A small pneumatic cylinder that feels for a castor's wheel has to be carried beside a 20 mm thick steel column, with its axis level, parallel to the column's face and 50 mm from it. The cylinder hangs by its M16 × 1.5 nose, which is 22 mm long and takes a nut 8 mm high; its body is 21 mm in diameter, and the column has two 6.6 mm holes, 13 mm above and 13 mm below the axis. It pushes with 30 N through its regulator, or 121 N if the full 6 bar gets through, and four of these carriers are needed a year for use indoors.

The carrier has to bridge 50 mm and clamp a threaded nose, so a flat plate standing square to the column is enough. I mill it from S235 flat bar, 70 × 44 × 12 mm, and blacken it.

The nose sets the thickness: 12 mm of plate and 8 mm of nut use 20 of its 22 mm. The hole is 16.2 mm, and the plate runs 20 mm past the axis so that the nut seats fully.

Two M6 threads, 12 mm deep, go into the edge that meets the column. At 121 N the moment is 121 × 50 = 6 N m. The plate's bending stress is 6,050 / (44 × 12² / 6) = 6 MPa, and the screws, 6 mm from the tipping edge, share 1,000 N. Both are low. The 44 mm height leaves 6 mm of steel outside each thread.

The model, in FreeCAD:

```python
"""Outer nose plate, drawn lying flat.

Its origin lies on the cylinder's axis, in the face under the nut; in use x points to the column, y up and z along the axis toward the cylinder's body.
"""

import FreeCAD as App
import Part
from FreeCAD import Vector

PX = Vector(1, 0, 0)
PZ = Vector(0, 0, 1)
BOTH = (-1, 1)
PITCH = {4: 0.7, 5: 0.8, 6: 1, 8: 1.25, 10: 1.5, 12: 1.75, 16: 2}
LEAD = 0.5
PLATE_T = 20
SIDE_Y = 60
NOSE_T, NOSE_H, NOSE_SCREW = 12, 44, 13


def hole(point, out, d, depth, lead):
    """Plain hole in the face that looks toward out."""
    r = d / 2
    return [
        Part.makeCylinder(r, depth, point, -out),
        Part.makeCone(r + lead, r, lead, point, -out),
    ]


def tapped(point, out, d, depth):
    """Blind thread, with the tap drill's hole under it."""
    pitch = PITCH[d]
    r, drilled = (d - pitch) / 2, depth + 2 * pitch
    return [
        Part.makeCylinder(d / 2, depth, point, -out),
        Part.makeCylinder(r, drilled, point, -out),
        Part.makeCone(r, 0, 0.6 * r, point - out * drilled, -out),
    ]


reach = SIDE_Y - PLATE_T / 2

nose = Part.makeBox(reach + 20, NOSE_H, NOSE_T, Vector(-20, -NOSE_H / 2, 0))
cutters = hole(Vector(0, 0, NOSE_T), PZ, 16.2, NOSE_T, LEAD)  # M16 x 1.5 nose to ISO 6432
for s in BOTH:
    cutters += tapped(Vector(reach, s * NOSE_SCREW, NOSE_T / 2), PX, 6, 12)
for cutter in cutters:
    nose = nose.cut(cutter)

result = nose.removeSplitter()
Part.show(result)
```
